The screws that hold a robot's elbow reducer lie at the bottom of an open well in the upper arm's hub. The well needs a lid against dust, spatter and fingers, which comes off when the screws are checked.

From the hub's centre:

- The well is 98 mm across and 42 deep; the screw heads are far below its rim.
- The flat land round it ends at 125 mm diameter.
- Three notches in the land's edge begin 62 mm from the centre and are to stay open.
- Four M4 threads on a 109 mm circle, at 45° to the arm's length.
- No load but a hand leaning on it, say 200 N.
- It rides at the end of the upper arm, so it should be light.
- 300 a year.

Nothing here needs more than a flat disc. It is laser cut from 3 mm 5052 sheet, tumbled to take off the burr, and powder coated.

The diameter is 120 mm. That laps the 98 mm well by 11 mm all round, stops short of the land's edge, and clears the notches by 2 mm. The holes' circle runs down the middle of the lap, with 3.25 mm of metal outside each 4.5 mm hole, and button heads still sit wholly on the disc.

Thickness follows from the leaning hand: 200 N in the middle bends a 3 mm disc over a 98 mm opening by about 0.14 mm, so it neither rattles nor dishes. Steel would be stiffer than needed and nearly three times the weight. There is no spigot or gasket, as the well holds only screw heads.

The model, in build123d:

```python
"""Elbow cover."""

import math
from collections import namedtuple
from build123d import *

CLEAR = {2.5: 2.9, 3: 3.4, 4: 4.5, 5: 5.5, 6: 6.6, 8: 9, 10: 11, 12: 13.5, 16: 18}
CENTRE = (0, 0)


def polar(radius, angle, about=CENTRE):
    return about[0] + radius * math.cos(math.radians(angle)), about[1] + radius * math.sin(math.radians(angle))


def ring(number, circle, first=0, about=CENTRE):
    return [polar(circle / 2, first + k * 360 / number, about) for k in range(number)]


def span(u0, u1, v0, v1):
    return [(u0, v0), (u1, v0), (u1, v1), (u0, v1)]


ELBOW_COVER = 120
COVER_THICK = 3
ELBOW_COVER_SCREWS = ring(4, 109, 45)
Sheet = namedtuple("Sheet", "thick corners radius holes bends windows", defaults=((), ()))  # in the flat; holes: (x, y, d); bends: x of each square fold
BEND_K = 0.38


def spot(side, level, at=CENTRE):
    point = list(at[:2])
    point.insert("xyz".index(side[1]), level)
    return Vector(*point)


def sign(side):
    return 1 if side[0] == "+" else -1


def plane(side, level=0, at=CENTRE):
    return Plane(spot(side, level, at), (0, 1, 0) if side[1] == "x" else (1, 0, 0), spot(side, sign(side)))


def rounded(corners, radius):
    """Start, middle, end and centre of the arc at each corner; a corner may name its own radius."""
    arcs = []
    for before, (u, v, *own), after in zip([corners[-1], *corners], corners, [*corners[1:], corners[0]]):
        p, r = Vector(u, v), own[0] if own else radius
        a, b = (Vector(*before[:2]) - p).normalized(), (Vector(*after[:2]) - p).normalized()
        if r == 0:
            arcs.append([(u, v)] * 4)
            continue
        half, inward = math.acos(a.dot(b)) / 2, (a + b).normalized()
        centre = p + inward * (r / math.sin(half))
        arcs.append([(q.X, q.Y) for q in (p + a * (r / math.tan(half)), centre - inward * r, p + b * (r / math.tan(half)), centre)])
    return arcs


def sketch(side, level, corners, radius=0):
    """A polygon with round corners that faces that side."""
    arcs, edges = [[spot(side, level, q) for q in arc] for arc in rounded(corners, radius)], []
    for (start, middle, end, _), following in zip(arcs, [*arcs[1:], arcs[0]]):
        if (end - start).length > 1e-6:
            edges.append(Edge.make_three_point_arc(start, middle, end))
        if (following[0] - end).length > 1e-6:
            edges.append(Edge.make_line(end, following[0]))
    face = Face(Wire(edges))
    return face if face.normal_at().dot(spot(side, sign(side))) > 0 else -face


def prism(axis, start, end, corners, radius=0):
    return Solid.extrude(sketch("+" + axis, start, corners, radius), spot("+" + axis, end - start))


def rod(axis, start, end, d, at=CENTRE, end_d=None):
    base = plane(("+" if end > start else "-") + axis, start, at)
    return Solid.make_cone(d / 2, end_d / 2, abs(end - start), base) if end_d is not None else Solid.make_cylinder(d / 2, abs(end - start), base)


def fold_width(thick):
    """The flat length of a square fold whose inner radius is the thickness."""
    return math.pi / 2 * thick * (1 + BEND_K)


def folded(sheet):
    """Cut sheet with its underside on z = 0, folded up at each bend."""
    t, half = sheet.thick, fold_width(sheet.thick) / 2
    flat = prism("z", 0, t, sheet.corners, sheet.radius) if sheet.corners else rod("z", 0, t, 2 * sheet.radius)
    flat = flat.cut(*[rod("z", 0, t, d, (x, y)) for x, y, d in sheet.holes], *[prism("z", 0, t, w, 2) for w in sheet.windows])
    place, start, parts = Location(), -2000, []
    for x in sheet.bends:
        parts += (place * flat.intersect(prism("z", -1, t + 1, span(start, x - half, -2000, 2000))).solids()[0]).solids()
        root = flat.intersect(prism("z", -1, t + 1, span(x - half, x + half, -2000, 2000))).faces().sort_by(Axis.X)[0]
        parts.append(place * Solid.revolve(root, 90, Axis((x - half, 0, 2 * t), (0, -1, 0))))
        place, start = place * Pos(x - half, 0, 2 * t) * Rot(0, -90, 0) * Pos(-x - half, 0, -2 * t), x + half
    last = place * flat.intersect(prism("z", -1, t + 1, span(start, 2000, -2000, 2000))).solids()[0]
    return last.fuse(*parts, tol=1e-5) if parts else last


def bored(points, d):
    return [(*p, d) for p in points]


ELBOW_DISC = Sheet(COVER_THICK, None, ELBOW_COVER / 2, bored(ELBOW_COVER_SCREWS, CLEAR[4]))

with BuildPart() as cover:
    add(folded(ELBOW_DISC))

result = cover.part
```
